- Cross shaft at the rear of a small outdoor tug. It carries both suspension arms and, at its middle, the swivelling third wheel. All positions are from its middle.
- Frame: two 6 mm plates, inner faces at 70 mm each side, with 20.2 mm holes that have a flat 9.2 mm above centre. The shaft must sit clamped in them and not turn.
- Arms: 18 mm bronze bores from 86 to 138 mm each side, swinging 9 degrees; removable outward. Each loads the shaft with up to 1250 N at 112 mm.
- Third wheel: an upright 8 mm kingpin at the middle, in two flanged bushes (12 mm outside, 10 mm sleeve, 2 mm flange). The hub leaves a slot 26 mm high.
- Swivel lock: a solenoid on top, 47 mm to the right, with two M3 screws 37 mm apart. Its 10 mm bolt points down and takes 620 N sideways.
- Rain and mud; 50 a year.

The arms set the strength. 1250 N acts 36 mm outside the frame plate, which gives 45 N m, or about 77 MPa in the 18.2 mm core of an M20 x 1.5 thread. Quenched and tempered 42CrMo4 takes that with room for shocks.

I turn it from 25 mm bar. The shoulders at 70 mm locate the plates, and the M20 threads outside them take clamping nuts. Next come 17.94 mm journals for the arms, then M12 ends for the nuts that keep them on. A milled flat along each M20 thread matches the plate's hole and keeps the kingpin upright.

At the middle, flats leave 21.8 mm of height. With two 2 mm bush flanges that makes 25.8 mm, which just passes the 26 mm slot. The upper flat runs on to the right as a seat for the solenoid. Its bolt slides in a 10.2 mm hole right through the shaft, so the 620 N bears on steel and not on the M3 screws. Zinc plating protects it.

The model, in FreeCAD:

```python
"""Rear shaft, about its middle: z runs along it to the right, and y points up."""

import FreeCAD as App
import Part
from FreeCAD import Vector

SIDES = (-1, 1)
ARM_X = 112
ARM_W = 48
FRAME_X = 70
SHAFT_R, JOURNAL_R, SHAFT_FLAT, KINGPIN_FLAT, BUSH_FLANGE = 12.5, 8.97, 9.1, 10.9, 2
SHAFT_THREAD = 20
LOCK_BOLT = 10
SWIVEL_LOCK_X = 47
EAR_SCREW = 18.5
PITCH = {3: 0.5, 4: 0.7, 5: 0.8, 6: 1, 8: 1.25, 10: 1.5, 12: 1.75, 20: 1.5}
CORE = {3: 2.5, 4: 3.3, 5: 4.2, 6: 5, 8: 6.8, 10: 8.5, 12: 10.2, 20: 18.5}
NY = Vector(0, -1, 0)
ARM_IN = ARM_X - ARM_W / 2
ARM_OUT = ARM_X + ARM_W / 2
JOURNAL_END = ARM_OUT + BUSH_FLANGE + 0.3


def turned(points):
    """A round piece about z, from half its section as (radius, z)."""
    corners = [Vector(r, 0, z) for r, z in points]
    face = Part.Face(Part.makePolygon(corners + corners[:1]))
    return Part.makeSolid(face.revolve(Vector(0, 0, 0), Vector(0, 0, 1), 360))


def block(xs, ys, zs):
    return Part.makeBox(abs(xs[1] - xs[0]), abs(ys[1] - ys[0]), abs(zs[1] - zs[0]),
                        Vector(min(xs), min(ys), min(zs)))


def drilled(at, way, d, depth, tap=False, sink=0):
    """The cutter for a blind tapped hole, or for a plain through hole."""
    r = d / 2
    points = [(0, 0)]
    points += [(sink / 2, 0), (r, sink / 2 - r)] if sink else [(r, 0)]
    if tap:
        core = CORE[d] / 2
        deep = depth + 2 * PITCH[d]
        points += [(r, depth), (core, depth), (core, deep), (0, deep + 0.6 * core)]
    else:
        # 1 mm further, to come out clear of the shaft
        points += [(r, depth + 1), (0, depth + 1)]
    cutter = turned(points)
    cutter.Placement = App.Placement(at, App.Rotation(Vector(0, 0, 1), way))
    return cutter


def both_ends(half):
    return [(0, -half[-1][1]), *[(r, -z) for r, z in half[::-1]], *half, (0, half[-1][1])]


SPACER_END = ARM_IN - BUSH_FLANGE - 0.1
SHAFT_END = JOURNAL_END + 18
THREAD_END = SPACER_END - 0.4
SHAFT_HALF = [(SHAFT_R, FRAME_X - 0.3), (SHAFT_R - 0.3, FRAME_X),
              (SHAFT_THREAD / 2, FRAME_X), (SHAFT_THREAD / 2, THREAD_END - 1),
              (JOURNAL_R, THREAD_END), (JOURNAL_R, JOURNAL_END - 0.5), (JOURNAL_R - 0.5, JOURNAL_END),
              (4.7, JOURNAL_END), (4.7, JOURNAL_END + 4), (6, JOURNAL_END + 4),
              (6, SHAFT_END - 1.2), (4.8, SHAFT_END)]
SHAFT_HOLES = [drilled(Vector(0, KINGPIN_FLAT, 0), NY, 12, 2 * KINGPIN_FLAT, sink=12.8)]  # for two 8 x 12 flanged bushes
SWIVEL_GUIDE = drilled(Vector(0, KINGPIN_FLAT, SWIVEL_LOCK_X), NY, LOCK_BOLT + 0.2, KINGPIN_FLAT + SHAFT_R, sink=LOCK_BOLT + 1)  # it takes the swivel bolt's load off the solenoid
EAR_HOLES = [drilled(Vector(0, KINGPIN_FLAT, SWIVEL_LOCK_X + s * EAR_SCREW), NY, 3, 8, tap=True) for s in SIDES]
SHAFT_LANDS = {-1: (-10, 10), 1: (-10, FRAME_X)}  # below for the kingpin's bush, above for the solenoid too

part = turned(both_ends(SHAFT_HALF))
for s in SIDES:
    part = part.cut(block((-15, 15), (SHAFT_FLAT, 15), (s * FRAME_X, s * SHAFT_END)))
    part = part.cut(block((-15, 15), (s * KINGPIN_FLAT, s * 15), SHAFT_LANDS[s]))
for hole in [*SHAFT_HOLES, SWIVEL_GUIDE, *EAR_HOLES]:
    part = part.cut(hole)

result = part.removeSplitter()
Part.show(result)
```
